Two tube arms stick out sideways from a milled beam, and each needs a joint that comes apart with hand tools. Design that joint piece.

Datum: the beam's wall as z = 0, on the tube's centreline; x is the tube's wide direction.

- Tube: 40 × 30 mm outside, 2 mm wall, butting against the beam.
- Beam wall: 6 mm aluminium, with M4 threads at x ±13.5, y ±7.5.
- A bearing post stands on the tube. Its two M5 bolts pass through tube and joint in y, at x ±7, z = 7, and must not crush the tube.
- Sleeved motor and encoder leads pass from tube to beam at (0, −5) through a 6.5 mm opening.
- Loads: up to 340 N across the joint at z = 10 (160 N of weight, the rest from the other axis's drives at their peak), and 5.3 Nm of twist, reversing.

Yearly need: 20.

A flange outside the tube would be in the post's way, so the joint goes inside. I mill a 6061 block, 35.6 × 25.6 × 19 mm, which leaves 0.2 mm to the tube on every side. The tube slides over it.

Four screws go through its length into the beam's wall. Their heads, 7 mm wide, stay inside the tube. Two M4 threads in each narrow side, at z = 5 and 15, take screws through the tube's walls, so the tube can't rock on the play.

The post's bolts cross the block in 5.5 mm holes. The block fills the tube there, so tightening them closes 0.2 mm at each wall, 0.4 mm in all, and then clamps solid metal.

The side threads at z = 5 run on into the bolt holes, so their screws must be short: they may reach 8 mm into the block. The leads pass through a 6.5 mm bore.

The part in build123d (millimetres):

```python
"""Beam tenon. Screwed to the long beam's wall; the side beam slides over it and is screwed to it from both sides."""

from build123d import *

PITCH = {2: 0.4, 2.5: 0.45, 3: 0.5, 4: 0.7, 5: 0.8, 6: 1, 8: 1.25}
CLEAR = {2: 2.4, 2.5: 2.7, 3: 3.4, 4: 4.5, 5: 5.5, 6: 6.6, 8: 9}
PLAY = 0.2
TUBE_WALL = 2
BEAM_WIDTH = 40
BEAM_DEPTH = 30
SIDE_SCREWS = (5, 15)
TENON = 19
TENON_SCREWS = (13.5, 7.5)
TENON_LEAD = -5
LEAD_BORE = 6.5
POST = 14
POST_X = 20
FOOT_SCREW = 7
UP = (0, 0, 1)
BACK = (0, -1, 0)
HANGING = (Align.CENTER, Align.CENTER, Align.MAX)
POST_FOOT = POST_X + (POST - BEAM_WIDTH) / 2


def facing(way, points):
    """Places on a face that looks this way."""
    return [Location(Plane(p, z_dir=way)) for p in points]


def corners(x, y, z):
    return [(i * x, j * y, z) for i in (-1, 1) for j in (-1, 1)]


def lifted(places, by):
    return [p * Pos(0, 0, by) for p in places]


def hole(places, d, depth):
    with Locations(*places):
        Cylinder(d / 2, depth, align=HANGING, mode=Mode.SUBTRACT)


def tap(places, d, depth):
    """A blind tapped hole, drilled three pitches deeper."""
    hole(places, d, depth)
    hole(places, round(d - PITCH[d], 2 if d < 3 else 1), depth + 3 * PITCH[d])


def slab(xs, ys, zs, radius, mode=Mode.ADD):
    """A pad or pocket with rounded corners."""
    with BuildSketch(Plane.XY.offset(zs[0]), mode=Mode.PRIVATE) as outline:
        with Locations((sum(xs) / 2, sum(ys) / 2)):
            RectangleRounded(xs[1] - xs[0], ys[1] - ys[0], radius)
    extrude(outline.sketch, zs[1] - zs[0], mode=mode)


def both(size):
    return (-size / 2, size / 2)


TENON_HEADS = facing(UP, corners(*TENON_SCREWS, TENON))
SIDE_BEAM_SCREWS = [p for s in (-1, 1) for p in facing((s, 0, 0), [(s * BEAM_WIDTH / 2, 0, z) for z in SIDE_SCREWS])]


def foot_bolts(*zs):
    """Up through a side beam."""
    return facing(BACK, [(x, -BEAM_DEPTH / 2, z) for z in zs for x in both(2 * FOOT_SCREW)])


def beam_spigot(z0, z1):
    """It fills a side beam, so that the bolts through both don't crush the tube."""
    slab(*(both(size - 2 * (TUBE_WALL + PLAY)) for size in (BEAM_WIDTH, BEAM_DEPTH)), (z0, z1), 1)


with BuildPart() as part:
    beam_spigot(0, TENON)
    hole(TENON_HEADS, CLEAR[4], TENON)
    hole([(0, TENON_LEAD, TENON)], LEAD_BORE, TENON)
    hole(foot_bolts(POST_FOOT), CLEAR[5], BEAM_DEPTH)
    tap(lifted(SIDE_BEAM_SCREWS, -TUBE_WALL - PLAY), 4, 13)

result = part.part
```
